The lathe's draw tube ends in an M60 x 2 male thread and pulls with up to 39 kN; it pushes with half of that. This nut joins it to a chuck's plunger and must turn freely, so that the fitter can set the jaws' position from the front. With the top jaws and the chip cover off, a 56 mm bore through body and plunger leads to it. The bar bore is 52 mm, and the nut may not narrow it.

It lies trapped between two parts. Measure from their joint:
- in front, a pocket in the plunger, 67 across and 6.5 deep
- behind, a ring 15 thick, with a seat 77 across and 8 deep, then a bore of 68, its edges chamfered 0.5

A sprung 5 mm ball points at the nut radially from the ring, 5 behind the joint; it should hold the setting in steps of 0.2 mm or finer. Under pull, the nut may stand out 0.5 behind the ring at most. Grease, some coolant, 4,500 rpm. 3,000 a year.

A flange 76 across sits in the ring's seat. It is 7.9 thick, so 0.1 of play lets it turn. Between the chamfers and less the notches, it bears on 666 mm², which gives 39,000 / 666 = 59 N/mm². C45 carries that without hardening, so the nut is turned and threaded from thick tube, then blackened.

The thread is 15 long, the full depth of the ring. Counting half the cylinder as steel, it shears at 39,000 / (π × 58 × 15 × 0.5) = 29 N/mm². It ends in a relief 3 wide, where the threading tool runs out.

In front, a nose 66 across and 6 long fills the pocket. Three slots in it, 8 wide and 3.5 deep, run outward from its 52 bore and take a pronged wrench. This must be 55.5 across, to pass the 56 bore that is open with the cover off and reach (55.5 - 52) / 2 = 1.75 into the slots. A wrench that passes the 52 bar bore finds no hold.

Twelve notches, 1 deep, round the flange take the ball. One click moves the nut 2 / 12 = 0.17 mm along the tube.

The part in build123d (millimetres):

```python
"""Draw nut."""

from build123d import *

GAP = 0.1  # play in seats that are only turned
EDGE = 0.5
JAW_ANGLES = (0, 120, 240)
BODY_L = 91
THROUGH_D = 52
RECESS_L = 5
BORE_Z = -30
SEAT_Z = RECESS_L - BODY_L
STROKE = 16
PLUNGER_L = 28
POCKET_D = 67
RING_Z = BORE_Z - PLUNGER_L
STOP_L = 3
RING_T = RING_Z - SEAT_Z + STOP_L - STROKE
NUT_D, NUT_NOSE_D, FLANGE_D, FLANGE_T = 68, POCKET_D - 1, 76, 8
NUT_FRONT, NUT_REAR = 6, -RING_T  # from the flange's front
DRAW_M, DRAW_L, DRAW_RELIEF = 60, 15, 3  # M60 x 2 for the draw tube
WRENCH_W, WRENCH_DEPTH = 8, 3.5
DIMPLES, DIMPLE_D, DIMPLE_DEPTH = 12, 6, 1
DIMPLE_CIRCLE = FLANGE_D + DIMPLE_D - 2 * DIMPLE_DEPTH
UP = (Align.CENTER, Align.CENTER, Align.MIN)
DOWN = (Align.CENTER, Align.CENTER, Align.MAX)


def rims(part, d):
    """The round edges of one diameter, rear first."""
    return part.edges().filter_by(GeomType.CIRCLE).filter_by(lambda e: abs(2 * e.radius - d) < 1e-4).sort_by(Axis.Z)


with BuildPart() as nut:
    Cylinder((NUT_D - GAP) / 2, -NUT_REAR, align=DOWN)
    Cylinder(NUT_NOSE_D / 2, NUT_FRONT, align=UP)
    chamfer([rims(nut, NUT_D - GAP)[0], rims(nut, NUT_NOSE_D)[-1]], EDGE)
    Cylinder(FLANGE_D / 2, FLANGE_T - GAP, align=DOWN)
    chamfer(rims(nut, FLANGE_D), EDGE)
    Hole(THROUGH_D / 2)
    with Locations(Pos(0, 0, NUT_REAR) * Rot(180, 0, 0)):
        CounterSinkHole(DRAW_M / 2, DRAW_M / 2 + EDGE, DRAW_L, 90)
    with Locations((0, 0, NUT_REAR + DRAW_L)):
        Cylinder(DRAW_M / 2 + EDGE, DRAW_RELIEF, align=UP, mode=Mode.SUBTRACT)
    with Locations((0, 0, NUT_FRONT)), PolarLocations(THROUGH_D / 2, len(JAW_ANGLES)):
        Box(NUT_D / 2, WRENCH_W, WRENCH_DEPTH, align=DOWN, mode=Mode.SUBTRACT)
    with PolarLocations(DIMPLE_CIRCLE / 2, DIMPLES):
        Cylinder(DIMPLE_D / 2, FLANGE_T, align=DOWN, mode=Mode.SUBTRACT)

result = nut.part
```
